- Frame of a clean-room linear axis, 758 long. Datum: bed face z 0, centre x 0, drive end y 0. A motor limits it to x 86.
- Bed: M8 at x ±69, y 79, 279, 479, 679; 8 mm pins at x −69, y 129, 629.
- Two rails, 20 wide, at x ±54 on z 30; twelve M5 each, 60 pitch, from y 49. One is the reference. 3.4 kN per block.
- Bearing housings on z 30: M6 at x ±71, y 6, 22, 736, 752; 6 mm pins at x ±64, y 14, 744. They reach down to z 17 within x ±31; the nut carrier to z 21 within x ±32.
- Side covers on z 73: M3 at x ±81.5, y 98, 398, 698.
- End plates: M4 at x ±78, z 10. Earth: M4 at x 66, z 8, drive end.
- Sensors at z 37, anywhere along: nuts 5.5 × 1.8.
- Host cables, two 7.5 and three 4.2 mm: far end to bed near y 140.
- 600 a year.

From solid, each base would need a 28 kg billet. An extruded 6063 channel gives the long features in one pass, and milling is left for seats, holes and the cable hatch. It is anodised for the clean room. The film insulates, so the earth thread must be tapped after anodising.

The trough is 67 wide with its floor at z 16, so the nut carrier clears it by 1.5 at the sides and 5 below. Under it lies a double floor with 4 mm skins, stiffer than one plate of the same weight.

A chamber under each rail saves weight. The right one, 22 × 14.5, is also the cable duct, with an 18 × 50 hatch down through the bed face. The deck above it is 11 thick, more than two diameters of M5 thread.

Only the left rail touches its 3 mm shoulder. The right shoulder is cut back by 0.3, so that rail can be set parallel. T-slots in both walls take the sensor nuts at any place. The belly is relieved by 2, so the base stands on two feet.

CAD program (build123d, mm):

```python
"""Base."""

import math
from build123d import *

PITCH = {3: 0.5, 4: 0.7, 5: 0.8, 6: 1, 8: 1.25}
CORE = {3: 2.5, 4: 3.3, 5: 4.2, 6: 5, 8: 6.8}
EDGE_M = 3
END_M = 4
MOUNT_M = 8
RAIL_M = 5
FOOT_M = 6
EARTH_M = 4
DOWEL_D = 6
DOWEL_HOLE = 8.5
BODY_W, BODY_L, BODY_H = 170, 758, 84
FOOT_IN_X, FOOT_OUT_X, FOOT_CHAMFER = 43.5, 81.5, 1.2
BELLY_Z = 2
SLANT_Z = 12
BAND_Z, BAND_DEEP = (18, 31.5), 1
SLOT_Z, SLOT_MOUTH, SLOT_LIP, SLOT_W, SLOT_DEEP = 37, 3.5, 1.5, 6, 5.5  # T-slot for DIN 562 M3 square nuts
SLOT_R = 1.2  # at its floor
WALL_X, WALL_Z, RIM_T = 77.5, 73, 1.9  # the wall ends in a rebate for the side cover
DECK_Z, SHOULDER_H = 30, 3
TROUGH_X, TROUGH_Z = 33.5, 16
DUCT_X, DUCT_W, DUCT_Z = 50, 22, (4.5, 19)  # a chamber under each rail saves weight; the right one is also the host cables' duct
HATCH_Y, HATCH_W, HATCH_L = 140, 18, 50  # cables of the host machine leave that duct downward, through its bed
SKIN = 4  # walls of the double floor
DIE_R, DIE_TIP_R = 2, 0.5  # inner corners and edges of the extrusions
MOUNT_X, MOUNT_PITCH, MOUNT_ROWS, MOUNT_PIN_Y = 69, 200, 4, 250  # M8 and 8 H7 from below
FOOT_THREAD, EDGE_THREAD, END_THREAD = 13, 10, 12  # for the housings, side covers and plates
SEAM = 0.2
END_BREAK = 0.3  # of the walls' ends, which stand proud of the plates
EDGE_R = 4
COVER_Z = BODY_H - EDGE_R  # underside
EDGE_SCREW_X = 81.5
EDGE_SCREW_Y = (98, 398, 698)
RAIL_X = 54
RAIL_W = 20
RAIL_PITCH = 60
RAIL_HOLES = 12
RAIL_FLOAT = 0.3  # room to set the second rail parallel to the first
HOUSING_L = 40
HOUSING_WING_L = 28  # the blocks run on past the bearing's boss
HOUSING_BOLT_X = 71
HOUSING_BOLT_Y = 8
HOUSING_PIN_X = 64
LOAD_PIN = 8
LOAD_THREAD, LOAD_PIN_DEEP = 16, 12
END_SCREW_HIGH, END_SCREW_LOW = (76.5, 77), (78, 10)
EARTH_X = 66
EARTH_Z = 8
UP = (0, 0, 1)
DOWN = (0, 0, -1)
FAR = (0, 1, 0)
NEAR = (0, -1, 0)
RIGHT = (1, 0, 0)
SIDES = (-1, 1)
ON = (Align.CENTER, Align.CENTER, Align.MIN)


def row(pitch, count, middle=0):
    return [middle + pitch * (k - (count - 1) / 2) for k in range(count)]


HOUSING_Y, HOUSING_FOOT_Y = (row(BODY_L - length, 2, BODY_L / 2) for length in (HOUSING_L, HOUSING_WING_L))
RAIL_SCREWS = [(s * RAIL_X, y) for s in SIDES for y in row(RAIL_PITCH, RAIL_HOLES, BODY_L / 2)]
HOUSING_BOLTS = [(s * HOUSING_BOLT_X, e * HOUSING_BOLT_Y) for s in SIDES for e in SIDES]
FOOT_SCREWS = [(x, y + v) for y in HOUSING_FOOT_Y for x, v in HOUSING_BOLTS]
HOUSING_PINS = [(s * HOUSING_PIN_X, y) for y in HOUSING_FOOT_Y for s in SIDES]
EDGE_SCREWS = [(s * EDGE_SCREW_X, y) for s in SIDES for y in EDGE_SCREW_Y]
MOUNT_SCREWS = [(s * MOUNT_X, y) for y in row(MOUNT_PITCH, MOUNT_ROWS, BODY_L / 2) for s in SIDES]
MOUNT_PINS = [(-MOUNT_X, BODY_L / 2 + e * MOUNT_PIN_Y) for e in SIDES]
LOW_SCREWS, HIGH_SCREWS = ([(s * x, z) for s in SIDES] for x, z in (END_SCREW_LOW, END_SCREW_HIGH))


def facing(at, way):
    """The place at a point whose z axis runs along way."""
    return Plane(origin=at, x_dir=FAR if way[0] else RIGHT, z_dir=way).location


def across(y):
    """The plane of a cross-section at y: x to the right, heights upward; it extrudes toward the drive end."""
    return Plane.XZ.offset(-y)


def corners(sketch, points):
    return [v for v in sketch.vertices() if any(math.hypot(v.X - x, v.Y - y) < 0.01 for x, y in points)]


def both_sides(half):
    """A symmetric outline from its right half, which is listed upward."""
    return [*half, *[(-x, *rest) for x, *rest in reversed(half)]]


def bored(mouths, way, d, depth):
    with Locations(*[facing(at, way) for at in mouths]):
        Cylinder(d / 2, depth, align=ON, mode=Mode.SUBTRACT)


def drilled(mouths, way, d, depth):
    """Blind holes that end in the drill's point."""
    bored(mouths, way, d, depth)
    with Locations(*[facing(at, way) * Pos(0, 0, depth) for at in mouths]):
        Cone(d / 2, 0, 0.3 * d, align=ON, mode=Mode.SUBTRACT)


def tapped(mouths, way, m, depth):
    """Blind threads, drilled three pitches deeper."""
    drilled(mouths, way, CORE[m], depth + 3 * PITCH[m])
    bored(mouths, way, m, depth)


def base_section():
    side, shoulder, top = BODY_W / 2, RAIL_X - RAIL_W / 2, COVER_Z - SEAM
    with BuildSketch() as section:
        Polygon(*both_sides([
            (FOOT_IN_X - BELLY_Z, BELLY_Z), (FOOT_IN_X, 0), (FOOT_OUT_X - FOOT_CHAMFER, 0), (FOOT_OUT_X, FOOT_CHAMFER), (side, SLANT_Z),
            (side, BAND_Z[0]), (side - BAND_DEEP, BAND_Z[0] + BAND_DEEP), (side - BAND_DEEP, BAND_Z[1] - BAND_DEEP), (side, BAND_Z[1]),
            (side, top), (side - RIM_T, top), (side - RIM_T, WALL_Z), (WALL_X, WALL_Z), (WALL_X, DECK_Z),
            (shoulder, DECK_Z), (shoulder, DECK_Z + SHOULDER_H), (TROUGH_X, DECK_Z + SHOULDER_H), (TROUGH_X, TROUGH_Z)]), align=None)
        fillet(corners(section, both_sides([(TROUGH_X, TROUGH_Z), (TROUGH_X, DECK_Z + SHOULDER_H)])), DIE_R)
        fillet(corners(section, both_sides([(WALL_X, DECK_Z), (FOOT_IN_X - BELLY_Z, BELLY_Z)])), DIE_TIP_R)
        with Locations(*both_sides([(side, SLOT_Z)])):  # sensor slots
            Rectangle(2 * SLOT_DEEP, SLOT_MOUTH, mode=Mode.SUBTRACT)
        with Locations(*both_sides([(side - (SLOT_DEEP + SLOT_LIP) / 2, SLOT_Z)])):
            Rectangle(SLOT_DEEP - SLOT_LIP, SLOT_W, mode=Mode.SUBTRACT)
        for deep, width, radius in ((0, SLOT_MOUTH, DIE_TIP_R), (SLOT_LIP, SLOT_MOUTH, DIE_TIP_R / 2), (SLOT_LIP, SLOT_W, DIE_TIP_R / 2), (SLOT_DEEP, SLOT_W, SLOT_R)):
            fillet(corners(section, both_sides([(side - deep, z) for z in row(width, 2, SLOT_Z)])), radius)
        with Locations(*both_sides([(DUCT_X, sum(DUCT_Z) / 2)])):
            RectangleRounded(DUCT_W, DUCT_Z[1] - DUCT_Z[0], DIE_R, mode=Mode.SUBTRACT)
        with Locations(*both_sides([((TROUGH_X + SKIN / 2) / 2, (BELLY_Z + TROUGH_Z) / 2)])):  # double floor
            RectangleRounded(TROUGH_X - SKIN / 2, TROUGH_Z - BELLY_Z - 2 * SKIN, DIE_R, mode=Mode.SUBTRACT)
    return section.sketch


with BuildPart() as base:
    with BuildSketch(across(BODY_L)):
        add(base_section())
    extrude(amount=BODY_L)
    with BuildSketch() as plan:  # the walls' outer edges are broken at both ends
        Rectangle(BODY_W, BODY_L, align=(Align.CENTER, Align.MIN))
        chamfer(plan.vertices(), END_BREAK)
    extrude(amount=BODY_H, mode=Mode.INTERSECT)
    with Locations((RAIL_X, BODY_L / 2, DECK_Z)):  # only the left rail lies against its shoulder
        Box(RAIL_W + 2 * RAIL_FLOAT, BODY_L, SHOULDER_H, align=ON, mode=Mode.SUBTRACT)
    bored([(x, y, DECK_Z) for x, y in RAIL_SCREWS], DOWN, RAIL_M, DECK_Z - DUCT_Z[1])  # rail bed 20, tapped through into the duct
    tapped([(x, y, DECK_Z) for x, y in FOOT_SCREWS], DOWN, FOOT_M, FOOT_THREAD)
    bored([(x, y, DECK_Z) for x, y in HOUSING_PINS], DOWN, DOWEL_D, DOWEL_HOLE)
    tapped([(x, y, WALL_Z) for x, y in EDGE_SCREWS], DOWN, EDGE_M, EDGE_THREAD)
    for y, way in ((0, FAR), (BODY_L, NEAR)):
        tapped([(x, y, z) for x, z in LOW_SCREWS], way, END_M, END_THREAD)
    tapped([(EARTH_X, 0, EARTH_Z)], FAR, EARTH_M, END_THREAD)
    tapped([(x, y, 0) for x, y in MOUNT_SCREWS], UP, MOUNT_M, LOAD_THREAD)
    bored([(x, y, 0) for x, y in MOUNT_PINS], UP, LOAD_PIN, LOAD_PIN_DEEP)
    with BuildSketch():  # the cable duct's way out
        with Locations((DUCT_X, HATCH_Y)):
            SlotOverall(HATCH_L, HATCH_W, rotation=90)
    extrude(amount=DUCT_Z[0], mode=Mode.SUBTRACT)

result = base.part
```
